Two of these, joined by a tube, form the sprung carrier of a robot's drive wheels. Each holds one wheel's hub and gearbox. Datum: wheel axis at the plate's inner face, x rearward, z up.

- Hub, from outside: spigot 63.96, flange with four M6 on a 100 circle, the first on x.
- Gearbox, from inside: four M6 on the same circle, at 45 degrees between them.
- Joining tube: 30 across, at (45,65).
- Lower arm: hinge bush 12 across, at (-45,-68).
- Upper rod: M8 bolt at (100,135).
- Two spring struts: M8 shoulder screws at (±138,-5), the middle of the struts' eyes 10 inside the datum face.
- The chassis' side frame stands 16 outside the datum face.
- Loads: 1,500 N upward at the tyre, 68 outside the datum face, and 60 N m of wheel torque.
- Spray from wet roads.
- 400 a year.

Five places must be tied to one hub in one plane, so this is a flat plate: a disc of 60 radius with tapering webs to the outlying points. Laser cutting gives that outline without a tool, and S235 welds to the tube.

Thickness follows from the kerb load. The struts take it 10 inside the datum face, so its lever is 68 + 10 = 78, and it makes 1,500 × 0.078 = 117 N m. If all of it goes to the tube, it crosses about 75 mm of plate just before the tube's hole: 117,000 / (75 × 8² / 6) = 146 MPa, of 235. The edge of the weld sees more, and is to be tested. Eight millimetres also gives the M6 and M8 threads enough depth, and leaves 8 to the side frame.

The web toward the upper rod starts 52 in radius, which leaves about 16 mm of steel between the tube's 30.2 hole and the plate's edge. The bush's seat is reamed, the hub's seat is bored to 64 H8 and the M8 holes are tapped after welding, in line through both plates, because welding pulls them out of line. The laser cuts the hub's seat 1 small for this, as its cut alone would not hold the spigot's 0.04 of play. Paint then guards the steel from the spray, with seats and threads masked.

The part in FreeCAD (millimetres):

```python
"""Drive plate. One side of the drive carrier, about the axle. It is drawn flat: y here is the brief's z, and z runs through the thickness."""

import math
import FreeCAD as App
import Part
from FreeCAD import Vector

AXLE_Z = 160
PLATE_T = 8
ARM_L, PIVOT_X, PIVOT_Z, RADIUS_X, RADIUS_Z = 200, -245, 92, -100, 295  # length of arms and radius rods, and their front ends
HINGE_AT, RADIUS_ENDS = (PIVOT_X + ARM_L, PIVOT_Z), [(RADIUS_X, RADIUS_Z), (RADIUS_X + ARM_L, RADIUS_Z)]
HINGE_D = 10
BUSH_WALL = 1
CROSS_AT = (45, 225)
CROSS_D = 30
HUB_CIRCLE = 100
HUB_SPIGOT = 64
STRUT_X = 138
STRUT_Z = 155


def sin(a):
    return math.sin(math.radians(a))


def cos(a):
    return math.cos(math.radians(a))


def polar(r, angle):
    return Vector(r * cos(angle), r * sin(angle), 0)


def circle_of(d, count, start=0):
    return [polar(d / 2, start + 360 * k / count) for k in range(count)]


def web(a, ra, b, rb):
    """Two discs and what lies between their tangents."""
    run = b - a
    aim, spread = math.degrees(math.atan2(run.y, run.x)), math.degrees(math.acos((ra - rb) / run.Length))
    a1, a2 = a + polar(ra, aim - spread), a + polar(ra, aim + spread)
    b1, b2 = b + polar(rb, aim - spread), b + polar(rb, aim + spread)
    outline = Part.Wire([
        Part.LineSegment(a1, b1).toShape(),
        Part.Arc(b1, b + polar(rb, aim), b2).toShape(),
        Part.LineSegment(b2, a2).toShape(),
        Part.Arc(a2, a + polar(ra, aim + 180), a1).toShape(),
    ])
    return Part.Face(outline).extrude(Vector(0, 0, PLATE_T))


def drill(d, places, depth=20):
    """Cutters for holes from the top of the plate down, one at each place."""
    return [Part.makeCylinder(d / 2, depth, at + Vector(0, 0, PLATE_T - depth)) for at in places]


hinge_ear, cross, top, *ears = [Vector(x, z - AXLE_Z, 0) for x, z in (HINGE_AT, CROSS_AT, RADIUS_ENDS[1], (-STRUT_X, STRUT_Z), (STRUT_X, STRUT_Z))]
hub = Vector(0, 0, 0)

plate = Part.makeCylinder(60, PLATE_T)
webs = [web(hub, 44, hinge_ear, 14), web(hub, 52, top, 12)]
for ear in ears:
    webs.append(web(hub, 24, ear, 12))
plate = plate.multiFuse(webs).removeSplitter()

holes = drill(HUB_SPIGOT, [hub])
holes += drill(CROSS_D + 0.2, [cross])
holes += drill(6, circle_of(HUB_CIRCLE, 8))
holes += drill(HINGE_D + 2 * BUSH_WALL, [hinge_ear])
holes += drill(8, [top, *ears])
plate = plate.cut(holes)

result = plate
Part.show(result)
```
